The plate posts on our rack are 25 mm steel, 25.14 mm when painted, and fit small plates. Design the adapter that lets the same post take Olympic plates with a 51 mm hole.

The datum is the frame's face, from which the post stands out. Four posts a rack stick out 151 or 157 mm, and each ends in a dome of 12.5 mm radius. The adapter slides on by hand up to the face. It must come off by hand, without tools, yet stay on when a 20 kg plate is drawn off.

Plates up to 60 kg may hang on it for years, centred 92.5 mm out. They should slide on without catching, and the paint underneath must survive. The rack stands in homes and cold garages. The yearly need is 80,000.

A polypropylene moulding is kind to the paint and, at 80,000 a year, repays its mould. It must be an impact copolymer: plain polypropylene turns brittle near freezing, and a knock from a plate in a cold garage could crack it. The adapter is 49 mm outside, which enters a 51 mm hole freely, and 185 mm long with a domed end that guides plates on. Its inside is 181 mm deep and clears the longest post's dome at about 170 mm.

Filling the 12 mm between post and plate solid would sink and cool slowly. Instead a wall, 2 mm at the mouth, stands on ten radial ribs that carry the weight to the steel. Their ends have a lead-in that finds the post.

Six ribs clear the post. The other four, in two opposite pairs, close to 24.9 mm from 100 mm depth on. That is 0.24 mm tight on the last 50 mm of post, and it springs the wall slightly oval. The grip is still to be tested, as is lasting load at the mouth.

The mould halves open sideways, so the outside needs no draft. The bore has 0.6 degrees for the core.

CAD program (FreeCAD, mm):

```python
"""Sleeve."""

from math import radians, sqrt, tan
import FreeCAD as App
import Part
from FreeCAD import Vector

SLEEVE_D, SLEEVE_L = 49, 185  # takes Olympic plates with a 51 mm hole
SLEEVE_WALL, SLEEVE_RIBS, SLEEVE_RIB_T = 2, 10, 1  # at the mouth
SLEEVE_MOUTH, SLEEVE_BORE = 25.9, 25.6  # between the ribs, at the mouth and in the dome
GRIP_D, GRIP_FROM = 24.9, 100  # two opposite pairs of ribs run parallel from this depth on, 0.24 tight on the coated post
LEAD_IN, LEAD_ANGLE = 1.5, 30  # on the ends of the ribs
DRAFT, RIB_DRAFT = 0.6, 0.5  # inside the sleeve


def sleeve_rib(bore, depth):
    """After its lead-in the tip closes in to the bore at that depth, and runs on parallel."""
    tip = [(SLEEVE_MOUTH / 2 + LEAD_IN, 0), (SLEEVE_MOUTH / 2, LEAD_IN / tan(radians(LEAD_ANGLE))), (bore / 2, depth), (bore / 2, SLEEVE_L)]
    narrow = SLEEVE_RIB_T / 2
    wide = narrow + SLEEVE_L * tan(radians(RIB_DRAFT))
    outline = tip + [(SLEEVE_D / 2, SLEEVE_L), (SLEEVE_D / 2, 0), tip[0]]
    profile = Part.Face(Part.makePolygon([Vector(x, -SLEEVE_D, z) for x, z in outline]))
    profile = profile.extrude(Vector(0, 2 * SLEEVE_D, 0))
    section = [(-narrow, 0), (narrow, 0), (wide, SLEEVE_L), (-wide, SLEEVE_L), (-narrow, 0)]
    rib = Part.Face(Part.makePolygon([Vector(0, y, z) for y, z in section]))
    return rib.extrude(Vector(SLEEVE_D, 0, 0)).common(profile)


def domed(mouth, radius, barrel):
    """A round barrel from the mouth's radius to the dome's, closed by a half sphere."""
    base, rim = Vector(0, 0, 0), Vector(mouth, 0, 0)
    shoulder, top = Vector(radius, 0, barrel), Vector(0, 0, barrel + radius)
    middle = Vector(radius / sqrt(2), 0, barrel + radius / sqrt(2))
    wire = Part.Wire([
        Part.LineSegment(base, rim).toShape(),
        Part.LineSegment(rim, shoulder).toShape(),
        Part.Arc(shoulder, middle, top).toShape(),
        Part.LineSegment(top, base).toShape(),
    ])
    return Part.Face(wire).revolve(Vector(0, 0, 0), Vector(0, 0, 1), 360)


def make_sleeve_core():
    """The room inside the sleeve: a drafted bore between ribs that bear on the post. Four of them grip it by springing the wall oval."""
    barrel, mouth = SLEEVE_L - SLEEVE_D / 2, SLEEVE_D / 2 - SLEEVE_WALL
    deep = mouth - barrel * tan(radians(DRAFT))
    plain, gripping = sleeve_rib(SLEEVE_BORE, barrel), sleeve_rib(GRIP_D, GRIP_FROM)
    core = domed(mouth, deep, barrel)
    for i in range(SLEEVE_RIBS):
        rib = gripping if i % (SLEEVE_RIBS // 2) < 2 else plain
        core = core.cut(rib.rotated(Vector(0, 0, 0), Vector(0, 0, 1), i * 360 / SLEEVE_RIBS))
    return core


def make_sleeve_body():
    barrel = SLEEVE_L - SLEEVE_D / 2
    return domed(SLEEVE_D / 2, SLEEVE_D / 2, barrel)


result = make_sleeve_body().cut(make_sleeve_core())
Part.show(result)
```
